- The upper arm of a hand-posed model robot, from shoulder to elbow. Orange, indoors, ten a year.
- Datum: shoulder axis and the column's mating face; depth runs away from the column.
- Axle flanges, 182 apart: shoulder Ø56 x 3 from depth 0.5, elbow Ø37 x 3 from 5.5. Each has a Ø19.95 x 3 pilot and four M2.5 x 8 screws on a Ø26.8 circle, at 45° to the arm.
- Column: leaves a Ø71 round space to depth 6. Its stop faces stand outside this, 68° and 168° from upright, toward the rear; round the front, from one to the other, it is free to 57 from the axis. Travel: 50° back, 85° forward.
- Forearm: a Ø4 stop pin, 22 from the elbow axis, enters by 2.5. It points to the shoulder when the arm is straight and swings 120° to the front, 155° to the rear.
- Four Ø1.5 leads pass through both axles and run inside, reached under a 31 x 79.5 x 2 cover that starts 54.5 from the shoulder.
- Load: 20 N, 233.5 beyond the elbow, in any direction.

The load bends the arm with 20 x 0.4155 = 8.3 N m at the shoulder and, with the elbow bent, twists it with 4.7 N m. A closed shell suits both. I print it in resin with 1.6 mm walls, Ø68 round the shoulder and 41 wide at the waist.

The leads need an opening, which would spoil the closed section. A 1.5 mm floor therefore lies 4 mm behind the cover's seat, with two Ø16 hand holes.

Both axle seats are bored in one set-up, so that the axes stay parallel. Behind each, a Ø34 boss holds bonded M2.5 inserts.

The stop lugs follow from the column: 68 - 50 puts one face 18° behind the arm's axis, and the other lies 107° ahead. At the elbow the pin runs in an arc slot 3 deep. It pushes with 4.67 / 0.022 = 212 N, about 25 MPa on resin that yields at 45.

CAD program (CadQuery, mm):

```python
"""Link arm. A2 is the shoulder axis and A3 the elbow axis.

The origin lies on A2, z runs to A3 and x to the rear. y is the brief's depth plus 20; the viewer is on the column's side, toward -y.
"""

import math
import cadquery as cq

LINK_LENGTH = 182  # A2 to A3
A3_BACK, A3_FOLD = 120, 155
GAP = 0.5  # between painted faces that move
BOND = 0.2
LEAD_IN = 0.3
CLEAR = {2: 2.4, 2.5: 2.9, 3: 3.4, 4: 4.5}  # clearance holes, by thread
INSERT_LENGTH = {2: 3, 2.5: 4, 3: 5, 4: 6}  # knurled brass inserts, bonded into the resin
LACING_EYE_D = 2.5
COLUMN_JOINT = 20
LINK_WALL = 1.6
LINK_FACE, LINK_BACK = 28, (58, 52)  # y of the inner face; of the back at A2 and at A3
LINK_HUB_R = (34, 26)
LINK_WAIST = [(29, 35), (24, 65), (21, 100), (20.5, 130), (23, 158)]  # half width, z
LINK_COLLAR_R, LUG_R = 35, 43
FRONT_LUG, REAR_LUG = -107, 18  # stop faces, degrees from the link's axis
BUFFER = [(-3, 146), (2, 142.5), (14, 149), (12, 156), (0, 156)]  # copies the A3 buffer
BUFFER_STUDS, BUFFER_STUD_D = [(3.5, 146), (9, 149)], 3
LEAD_LANE_Y, AXLE_BOSS = 42, (34, 10)  # where the leads run; the diameter and depth of the boss behind each axle
TRAY_W, TRAY_L, TRAY_DEPTH, TRAY_WALL = 27, 62, 4, 1.5  # a floor behind the cover keeps the section closed against twist
HAND_HOLES, HAND_HOLE_D = (75, 113.5), 16  # in that floor, each over a lacing eye
COVER_W, COVER_Z, COVER_T = 31, (54.5, 134), 2
COVER_SCREWS = [(12, 58), (12, 130.5)]
FOREARM_JOINT = 25
LINING_T = 1.5
LARGE_DISC = (56, 51, LINING_T)
ELBOW_DISC = (37, 32.6, LINING_T)
AXLE_FLANGE_T = 3
AXLE_PILOT = (20, 3)
AXLE_BOLT_CIRCLE = 26.8
A3_PIN = (4, 16)
A3_PIN_R = 22


def polar(radius, angle):
    return radius * math.sin(math.radians(angle)), radius * math.cos(math.radians(angle))


A2_AXLE = (COLUMN_JOINT + GAP, 0)  # y, z
A3_AXLE = (FOREARM_JOINT + GAP, LINK_LENGTH)
AXLE_BOLTS = [polar(AXLE_BOLT_CIRCLE / 2, 45 + 90 * k) for k in range(4)]
COVER = LINK_FACE + COVER_T  # y of the cover's seat


def side(y, z=0):
    """The side view's plane at that y; it looks toward the viewer."""
    return cq.Workplane("XZ", origin=(0, y, z))


def polygon(points, radius):
    return cq.Sketch().polygon([*points, points[0]]).vertices().fillet(radius)


def spin_at(places, y, profile):
    """The same revolved feature at each place (x, z); the profile gives radius and depth."""
    tool = cq.Workplane("XY").polyline(profile).close().revolve(360, (0, 0, 0), (0, 1, 0)).val()
    return cq.Workplane("XY").newObject([tool.translate(cq.Vector(x, y, z)) for x, z in places])


def seat(places, y, d, depth):
    """A blind hole with a lead-in."""
    return spin_at(places, y, [(0, depth), (d / 2, depth), (d / 2, LEAD_IN), (d / 2 + LEAD_IN, 0), (0, 0)])


def insert_seats(places, y, thread, room=2.0):
    """A bonded insert's seat, with room below it for the screw's tip."""
    r, tip, depth = (thread + 1 + BOND) / 2, CLEAR[thread] / 2, INSERT_LENGTH[thread]
    return spin_at(places, y, [(0, depth + room), (tip, depth + room), (tip, depth), (r, depth), (r, LEAD_IN), (r + LEAD_IN, 0), (0, 0)])


def arc_slot(axle, radius, pin, start, end, depth):
    """An arc in which a pin runs from start to end, in degrees from the direction of A2."""
    play = 0.3
    spare = math.degrees(play / radius)
    first, last = 180 - start - spare, 180 - end + spare
    middle = (first + last) / 2
    inner, outer = radius - pin / 2 - play, radius + pin / 2 + play
    return (
        side(*axle)
        .moveTo(*polar(outer, first))
        .threePointArc(polar(outer, middle), polar(outer, last))
        .tangentArcPoint(polar(inner, last), relative=False)
        .threePointArc(polar(inner, middle), polar(inner, first))
        .tangentArcPoint(polar(outer, first), relative=False)
        .close()
        .extrude(-depth)
    )


def link_body(wall):
    low, high = (r - wall for r in LINK_HUB_R)
    start = (low * math.cos(math.radians(9)), low * math.sin(math.radians(9)))
    end = (high * math.cos(math.radians(7)), LINK_LENGTH - high * math.sin(math.radians(7)))
    edge = [start, *((x - wall, z) for x, z in LINK_WAIST), end]
    ways = [(-math.sin(math.radians(9)), math.cos(math.radians(9))), (math.sin(math.radians(7)), math.cos(math.radians(7)))]
    outline = (
        side(LINK_FACE + wall * 1.15)
        .spline(edge, tangents=ways)
        .threePointArc((0, LINK_LENGTH + high), (-end[0], end[1]))
        .spline([(-x, z) for x, z in edge], tangents=[(-x, z) for x, z in ways])
        .moveTo(*start)
        .threePointArc((0, -low), (-start[0], start[1]))
        .wire()
        .extrude(-40)
    )
    depth = (
        cq.Workplane("YZ", origin=(-50, 0, 0))
        .moveTo(LINK_BACK[0] - 3 - wall, -40)
        .threePointArc((LINK_BACK[0] - wall, 50), (LINK_BACK[1] - 3 - wall, LINK_LENGTH + 35))
        .lineTo(0, LINK_LENGTH + 35)
        .lineTo(0, -40)
        .close()
        .extrude(100)
    )
    return (
        outline.intersect(depth)
        .faces(">Y").edges().fillet(9 - wall)
        .faces("<Y").edges().fillet(4.5 - wall)
    )


def tray(wall):
    return (
        side(COVER, sum(COVER_Z) / 2)
        .rect(TRAY_W + 2 * wall, TRAY_L + 2 * wall)
        .extrude(-TRAY_DEPTH - wall)
        .edges("|Y")
        .fillet(6 + wall)
    )


cover_length = COVER_Z[1] - COVER_Z[0]
eye_plane = cq.Workplane("YZ", origin=(-1, 0, 0))

room = (
    link_body(LINK_WALL)
    .cut(side(*A3_AXLE).circle(LINK_HUB_R[1]).extrude(-AXLE_FLANGE_T - 3))
    .cut(side(*A2_AXLE).circle(AXLE_BOSS[0] / 2).extrude(-AXLE_BOSS[1]))
    .cut(side(*A3_AXLE).circle(AXLE_BOSS[0] / 2).extrude(-AXLE_BOSS[1]))
    .cut(side(COVER + 1.5, sum(COVER_Z) / 2).rect(2 * LINK_HUB_R[0], cover_length + 3).extrude(4.5))
    .cut(tray(TRAY_WALL))
    .cut(side(COVER).pushPoints(COVER_SCREWS).circle(3.5).extrude(-6))
    .cut(eye_plane.pushPoints([(LEAD_LANE_Y + 13.6, z) for z in HAND_HOLES]).rect(22.8, 8).extrude(2))
)

# the collar with its two stop lugs
collar_depth = LINK_FACE + 3 - COLUMN_JOINT - GAP
collar = side(*A2_AXLE).circle(LINK_COLLAR_R).extrude(-collar_depth)
for face, way, tip in ((FRONT_LUG, 1, LUG_R), (REAR_LUG, -1, LUG_R - 2.5)):
    lug = polygon([polar(30, face), polar(tip, face), polar(tip - 0.5, face + 9 * way), polar(LINK_COLLAR_R + 2.5, face + 22 * way),
                   polar(LINK_COLLAR_R - 1, face + 44 * way)], 1.5)
    collar = collar.union(side(*A2_AXLE).placeSketch(lug).extrude(-collar_depth))

link = (
    link_body(0)
    .union(collar)
    .union(side(*A3_AXLE).circle(LINK_HUB_R[1] - 0.5).extrude(-6))
    .union(side(LINK_FACE + 1).placeSketch(polygon(BUFFER, 1.5)).extrude(3))
    .union(side(LINK_FACE).pushPoints(BUFFER_STUDS).circle(BUFFER_STUD_D / 2).extrude(2.8))
    .cut(room)
)
for (y, z), lining in ((A2_AXLE, LARGE_DISC), (A3_AXLE, ELBOW_DISC)):
    link = (
        link.cut(seat([(0, z)], y, lining[0] + 0.4, AXLE_FLANGE_T))
        .cut(seat([(0, z)], y + AXLE_FLANGE_T, AXLE_PILOT[0], AXLE_BOSS[1]))
        .cut(insert_seats([(bx, z + bz) for bx, bz in AXLE_BOLTS], y + AXLE_FLANGE_T, 2.5))
    )
link = (
    link.cut(arc_slot(A3_AXLE, A3_PIN_R, A3_PIN[0], -A3_BACK, A3_FOLD, 3))
    .cut(side(COVER, sum(COVER_Z) / 2).rect(COVER_W + 0.6, cover_length + 0.6).extrude(COVER_T + 1))
    .cut(tray(0))
    .cut(side(COVER).pushPoints([(0, z) for z in HAND_HOLES]).circle(HAND_HOLE_D / 2).extrude(-TRAY_DEPTH - TRAY_WALL))
    .cut(insert_seats(COVER_SCREWS, COVER, 2))
    .cut(eye_plane.pushPoints([(LEAD_LANE_Y + 5, z) for z in HAND_HOLES]).circle(LACING_EYE_D / 2).extrude(2))
)

result = link
```
